Design the bracket that holds a drone's camera, 50,000 a year. Datum: its underside, on the rear post's axis; y forward, z up.

It stands on two 2.8 mm posts at (0, 0) and (0, 6) that rise to z = 0.5, with pilot holes for 1.4 x 4 mm screws with 4 mm flanges. The underside also holds down a 5.3 mm rubber grommet round the rear post, whose top is pressed to z = 0. Nothing may go below z = 0.

The camera is two boards square to the lens axis, 14 mm high and 4.1 mm thick together, from x = −5.5 to 10.5. The lens axis leaves the front board's face at (0, −2, 10.8) and points forward, 25° up. A lens holder, 8.6 mm square and 2.6 mm deep, sits on that axis. A crystal 0.6 mm high starts at x = 6.

A crash pushes the lens back with 1.6 N at z = 16; a fingertip pushes the rear board forward with 3.5 N. The camera must come out by hand, without glue. Any mould has two halves and no slides.

A camera that snaps in and out needs springy arms, so this is a PA6 injection moulding.

The plate is 1.4 mm thick, with 2.9 mm recesses that locate it on both posts. The crash load puts 1.6 x 16 / 6 = 4.3 N on each post as a couple, which one post couldn't take without rocking.

Two cheeks hold the boards' lower edges and back them for 3 mm, below a lead-in. A 4.4 mm well between them clears the screw's flange. Two arms stand in front of the board, which takes the fingertip's push, and their claws reach 0.7 mm over the lens holder. An arm about 1.5 mm thick and 11.5 mm long strains by 1.5 x 1.5 x 0.7 / 11.5² = 1.2% as it snaps, which PA6 bears. The arms' upper halves stand 0.8 mm off the board, so they swing over the crystal.

Windows under the arms and claws let the mould form them without slides; their sides lean 3°. A hollow tower guards the lower 5 mm of the camera's left side.

The part in CadQuery (millimetres):

```python
"""Camera mount."""

import math
import cadquery as cq

DRAFT = 0.6  # degrees, on all tall moulded walls
SLOPE = math.tan(math.radians(DRAFT))
SHUT_OFF = 3  # degrees, on the edges of windows through which one half of a mould shuts on the other
DECK = 21  # the top of the frame, from which the posts rise. DECK, NOSE_Y and CAMERA_AT are measured from the craft's origin, and MOUNT says where the bracket's datum lies from there
MOUNT_PITCH = 25.5  # the whoop standard's square of mounts, turned 45 degrees
POST_R = MOUNT_PITCH / math.sqrt(2)
NOSE_Y = 24
SEAT_H = 1.6
PCB_T = 0.8
GROMMET_FLANGE = 0.8
GROMMET_H = 2 * GROMMET_FLANGE + PCB_T
SEAT_Z = DECK + SEAT_H
SCREW_FLANGE = (4, 0.35)
CAMERA_AT, CAMERA_TILT = (0, 16, 35.8), 25
CAMERA_H = 14
STACK_GAP = 2.5
STACK_T = 2 * PCB_T + STACK_GAP
HOLDER_W = 8.6
MOUNT_T, MOUNT_X, MOUNT_Y, MOUNT_CORNER, MOUNT_RIM = 1.4, -10.5, (-7.6, 8.6), 0.8, 0.2
MOUNT_Z = SEAT_Z + GROMMET_H
MOUNT_HOLE, MOUNT_PILOT, MOUNT_PILOT_L = 1.6, 2.9, 0.5  # each post's top enters the plate, and its screw clamps the plate onto it
CHEEK_X, CHEEK_REAR, CHEEK_LIP, CHEEK_GRIP = (1.9, 3.3), -6.1, 1.4, 4  # two cheeks carry the boards' lower edges and back them
CHEEK_PLAY, CHEEK_LEAD_IN, CHEEK_WELL = 0.05, 0.5, 4.4  # the well clears the flange of the screw between them
ARM_WINDOW_X, CLAW_WINDOW_X, CLAW_WINDOW_FRONT = 6.5, 2.75, -0.5  # the window under each arm reaches so far out, and under its claw so far in and forward
CLIP_X, CLIP_FRONT, CLIP_W, CLIP_TOP = (4.25, 5.8), 6.8, 2.4, 6.2  # two arms flank the lens holder and snap over it
CLAW_TIP, CLAW_LAND, CLAW_SLOPE, CLAW_LEAD_IN = (3.6, 4.48), 0.4, 25, 30  # the sloped claws draw the camera down, and let it go at a firm pull
CLIP_RELIEF, CLIP_RELIEF_FROM = 0.8, -1  # from there up the arms stand off the sensor board, and swing out over its crystal
CLAW_ROOT = 4.8  # the claws' backs bear on the board so far out, and pass beside the crystal
TIE_Y = (2.3, 3.6)  # the wall that ties arms and cheeks together, between the two screws
TOWER_W, TOWER_L, TOWER_WALL, TOWER_TOP = 3.3, 10.2, 1.0, -2  # TOWER_TOP and CLIP_TOP are along the camera's up
MOUNT = cq.Location((0, POST_R, MOUNT_Z))
MOUNT_SCREWS = [(0, 0), (0, NOSE_Y - POST_R)]
CAMERA = cq.Location(CAMERA_AT, (1, 0, 0), 90 + CAMERA_TILT) * cq.Location((0, 0, 0), (0, 1, 0), 180)
CAMERA_ON_MOUNT = cq.Plane(MOUNT.inverse * CAMERA)


def beside(y, z):
    """A point of the camera, seen from the side of its mount."""
    return CAMERA_ON_MOUNT.toWorldCoords((0, y, z)).toTuple()[1:]


def beyond(plane):
    """The room on the far side of a plane."""
    return cq.Workplane(plane).rect(6 * CAMERA_H, 6 * CAMERA_H).extrude(4 * CAMERA_H)


def mount_wedges(inner, front):
    """A wedge on each side, from the plate's underside to the arms' tips, which starts at inner and ends at front. The right one is open to the rear."""
    wedges = cq.Workplane("XY")
    for side, rear in ((1, MOUNT_Y[0] - 1), (-1, CHEEK_REAR - MOUNT_RIM)):
        wedges = wedges.moveTo(side * (inner + ARM_WINDOW_X) / 2, (rear + front) / 2).rect(ARM_WINDOW_X - inner, front - rear)
    return wedges.extrude(beside(CLIP_TOP, CLIP_RELIEF)[1], taper=SHUT_OFF)


def mount_windows():
    """The rooms under the two arms and their claws, which lean back over them."""
    return (
        mount_wedges(CHEEK_X[1], CLIP_FRONT)
        .union(mount_wedges(CLAW_WINDOW_X, CLAW_WINDOW_FRONT))
        .cut(beyond(CAMERA_ON_MOUNT))
    )


def mount_claw():
    """The right arm's claw: a sloped catch, a land and a lead-in."""
    (tip, low), root = CLAW_TIP, CLAW_ROOT
    crest = tip + (CLIP_TOP - low - CLAW_LAND) * math.tan(math.radians(CLAW_LEAD_IN))
    catch = low - (root - tip) * math.tan(math.radians(CLAW_SLOPE))
    return (
        cq.Workplane(CAMERA_ON_MOUNT)
        .polyline([(-root, catch), (-tip, low), (-tip, low + CLAW_LAND), (-crest, CLIP_TOP), (-root, CLIP_TOP)])
        .close()
        .extrude(CLIP_W)
    )


def mount_tower(wall=0.0):
    """The hollow block that guards the camera on its left; with wall, the room inside it."""
    top = cq.Plane(origin=(0, *beside(TOWER_TOP - wall, 0)), xDir=(1, 0, 0), normal=CAMERA_ON_MOUNT.yDir)
    tower = (
        cq.Workplane("XY")
        .moveTo(MOUNT_X + MOUNT_RIM + TOWER_W / 2, MOUNT_Y[0] + 2 * MOUNT_RIM + TOWER_L / 2)
        .rect(TOWER_W - 2 * wall, TOWER_L - 2 * wall)
        .extrude(CAMERA_H, taper=DRAFT)
        .cut(beyond(top))
    )
    if not wall:
        tower = tower.edges().filter(lambda e: e.Center().z > 0.1 and e.Center().x < MOUNT_X + 1).fillet(MOUNT_CORNER)
    return tower


def blade(profile, inner, outer):
    """A side profile between two drafted faces."""
    walls = (
        cq.Workplane("XY")
        .moveTo((inner + outer) / 2, 0)
        .rect(outer - inner, 2 * CAMERA_H)
        .extrude(2 * CAMERA_H, taper=DRAFT)
    )
    return cq.Workplane("YZ").polyline(profile).close().extrude(2 * outer, both=True).intersect(walls)


def make_camera_mount():
    floor, back = -CAMERA_H / 2, -STACK_T - CHEEK_PLAY
    lip, sill = floor + CHEEK_GRIP, beside(floor, 0)[1]
    root = floor - (sill - MOUNT_T) / math.cos(math.radians(CAMERA_TILT))
    run_out = CLIP_RELIEF_FROM - CLIP_RELIEF / math.tan(math.radians(CAMERA_TILT - SHUT_OFF))

    cheek = blade([(CHEEK_REAR, MOUNT_T), (sum(TIE_Y) / 2, MOUNT_T), (sum(TIE_Y) / 2, sill), beside(floor, 0), beside(floor, back), beside(lip - 2 * CHEEK_LEAD_IN, back),
                   beside(lip, back - CHEEK_LEAD_IN), beside(lip, back - CHEEK_LIP)], CHEEK_X[0], sum(CLIP_X) / 2)
    arm = blade([beside(root, 0), (CLIP_FRONT, MOUNT_T), beside(HOLDER_W / 3, CLIP_W), beside(CLIP_TOP, CLIP_W),
                 beside(CLIP_TOP, CLIP_RELIEF), beside(CLIP_RELIEF_FROM, CLIP_RELIEF), beside(run_out, 0)], *CLIP_X)
    sides = cheek.union(arm).union(mount_claw())
    sides = sides.union(sides.mirror("YZ"))

    side = CLIP_X[1] + MOUNT_RIM
    nose = [(side, CLIP_FRONT + MOUNT_RIM), (SCREW_FLANGE[0] / 2, MOUNT_Y[1])]
    plate = (
        cq.Workplane("XY")
        .polyline([(MOUNT_X, MOUNT_Y[0]), (side, MOUNT_Y[0]), *nose, *[(-x, y) for x, y in reversed(nose)], (-side, CLIP_FRONT - MOUNT_T), (MOUNT_X, TIE_Y[1])])
        .close()
        .extrude(MOUNT_T)
        .edges("|Z")
        .filter(lambda e: e.Center().y > CLIP_FRONT or e.Center().x < MOUNT_X + 1)
        .fillet(MOUNT_CORNER)
    )
    tie = (
        cq.Workplane("XY", origin=(0, 0, MOUNT_T))
        .moveTo(0, sum(TIE_Y) / 2)
        .rect(sum(CLIP_X), TIE_Y[1] - TIE_Y[0])
        .extrude(sill - MOUNT_T, taper=DRAFT)
    )
    well = cq.Workplane(obj=cq.Solid.makeCone(CHEEK_WELL / 2, CHEEK_WELL / 2 + SLOPE * sill, sill, pnt=cq.Vector(0, 0, MOUNT_T)))
    mount = (
        plate.union(sides)
        .union(tie)
        .cut(mount_windows())
        .cut(well)
        .union(mount_tower())
        .cut(mount_tower(TOWER_WALL))
    )

    hole_r, pilot_r, hole_top = MOUNT_HOLE / 2, MOUNT_PILOT / 2, MOUNT_T + MOUNT_RIM
    screw_hole = (
        cq.Workplane("XZ")
        .polyline([(0, 0), (pilot_r + 0.3, 0), (pilot_r, 0.3), (pilot_r, MOUNT_PILOT_L), (hole_r, MOUNT_PILOT_L), (hole_r, hole_top), (0, hole_top)])
        .close()
        .revolve(360, (0, 0, 0), (0, 1, 0))
    )
    for x, y in MOUNT_SCREWS:
        mount = mount.cut(screw_hole.translate((x, y, 0)))
    return mount


result = make_camera_mount()
```
